Please design the arm between a fold hinge and a small rotor on our hovering platform. All distances run outward from the hinge axis; the rotor axis is at 216 mm. The hinge's clamp has a 14.1 mm bore with its mouth at 58 and room inward to 34. The motor's clamp, also 14.1 mm, has its mouth at 166 and its floor at 192. An M3 locating screw enters from the top at 49 and another from the side at 178, on the left when looking outward. Three 2.5 mm motor leads enter at the inner end, through a push-in bush with a 1 mm flange, and leave underneath, close to the motor, through an oblong 20 × 9 mm grommet. A gust lifts the rotor with 32 N; its torque reaches 0.65 N·m. Weight at the arm's end counts. We build 96 a year, for outdoor use.

A round tube carries the bending and hides the leads, so this is 14 mm 6061 tube, sawn to 157 mm. It runs from 35, leaving 1 mm for the bush's flange, to the floor of the motor's clamp at 192.

The wall is 1.5 mm, which leaves an 11 mm bore for three 2.5 mm leads. At the hinge clamp's mouth, 32 N × 158 mm on 167 mm³ gives 30 MPa. The lead slot cuts away part of the underside, but the lever there is only about 70 mm, and the stress comes out much the same. The rotor's torque adds little. 6061-T6 yields near 270 MPa.

The slot is 20 × 9 mm with round ends, from 141 to 161, so the leads come out just before the motor clamp. Two 3.1 mm holes, each 14 mm from an end and a quarter turn apart, take the locating screws and keep the rotor upright.

The model, in CadQuery:

```python
"""Arm tube, drawn from its inner end, which lies 35 mm out from the hinge axis. Z runs outward, +X points down and +Y to the left."""

import cadquery as cq

ARM_LENGTH = 216
TUBE_D = 14
ARM_WALL = 1.5
CLAMP_SEAT = 34
KEY_HOLE, KEY_ALONG = 3.1, 14  # a short screw in each clamp clocks the arm tube, this far from its end
MOUNT_SEAT = 24
ARM_START = CLAMP_SEAT + 1  # behind the flange of its bush
ARM_TUBE_L = ARM_LENGTH - ARM_START - MOUNT_SEAT
ARM_SLOT = (106, 126, 9)  # lead exit under the arm

arm_slot = (
    cq.Workplane("YZ")
    .center(0, sum(ARM_SLOT[:2]) / 2)
    .slot2D(ARM_SLOT[1] - ARM_SLOT[0], ARM_SLOT[2], 90)
    .extrude(TUBE_D)
)
inner_key = cq.Workplane("YZ").center(0, KEY_ALONG).circle(KEY_HOLE / 2).extrude(-TUBE_D)
outer_key = cq.Workplane("XZ").center(0, ARM_TUBE_L - KEY_ALONG).circle(KEY_HOLE / 2).extrude(-TUBE_D)

arm = (
    cq.Workplane("XY")
    .circle(TUBE_D / 2)
    .circle(TUBE_D / 2 - ARM_WALL)
    .extrude(ARM_TUBE_L)
    .cut(arm_slot)
    .cut(inner_key)
    .cut(outer_key)
)

result = arm
```
